Two of these close face to face round a bobbin to make the magnetic circuit of a 100 W transformer, working at 100 kHz, 0.2 T and up to 100 °C, with an inductance factor of at least 2,000 nH without a gap. To interchange with other EER28 parts, each is 28.5 x 11.5 mm and 14 mm high, with a round 9.9 mm centre leg on the axis; a closed pair must leave a window at least 21.2 mm across and 18.7 mm high, for bobbin flanges 21 mm across and 18.6 mm over both, with tabs 17.6 mm wide that pass out through the window's open sides. We need 2,000,000 a year, and sizes may scatter by up to 2%.

Power ferrite of the manganese-zinc kind suits 100 kHz and saturates near 0.39 T when hot, about twice the working flux. I press the powder along the legs and fire it, so the section above the back is constant and has no undercut.

The centre leg has 77 mm², and each return path needs half of that. A 4.4 mm back gives 50.6 mm² and leaves 9.6 mm of leg, so a pair has a 19.2 mm window that stays above 18.7 mm after scatter. The outer legs are hollowed to a 21.8 mm circle round the flanges. That circle alone would run out to sharp edges, so flats 19.8 mm apart cut them off, with 0.5 mm radii; the tabs still pass. The outside corners have 0.4 mm chamfers against chipping.

All three leg ends are level. One grinding pass finishes them, and two alike halves meet with only about 0.01 mm left at each joint.

The model, in build123d:

```python
"""Core half."""

from build123d import *

CORE_W, CORE_D, CORE_H = 28.5, 11.5, 14
BACK_T = 4.4  # leaves the EER28 window: 19.2 high for the pair, 18.7 at least
WINDOW_D, WINDOW_MOUTH = 21.8, 19.8
LEG_D = 9.9  # round centre leg, without an air gap
CORE_CHAMFER, LEG_TIP_R = 0.4, 0.5

with BuildPart() as core:
    with BuildSketch() as outline:
        Rectangle(CORE_W, CORE_D)
        chamfer(outline.vertices(), CORE_CHAMFER)
    extrude(amount=BACK_T)
    with BuildSketch(Plane.XY.offset(BACK_T)) as legs:
        add(outline.sketch)
        Circle(WINDOW_D / 2, mode=Mode.SUBTRACT)
        Rectangle(WINDOW_MOUTH, CORE_D, mode=Mode.SUBTRACT)
        fillet(legs.vertices().group_by(lambda v: abs(v.X))[0], LEG_TIP_R)
        Circle(LEG_D / 2)
    extrude(amount=CORE_H - BACK_T)

result = core.part
```
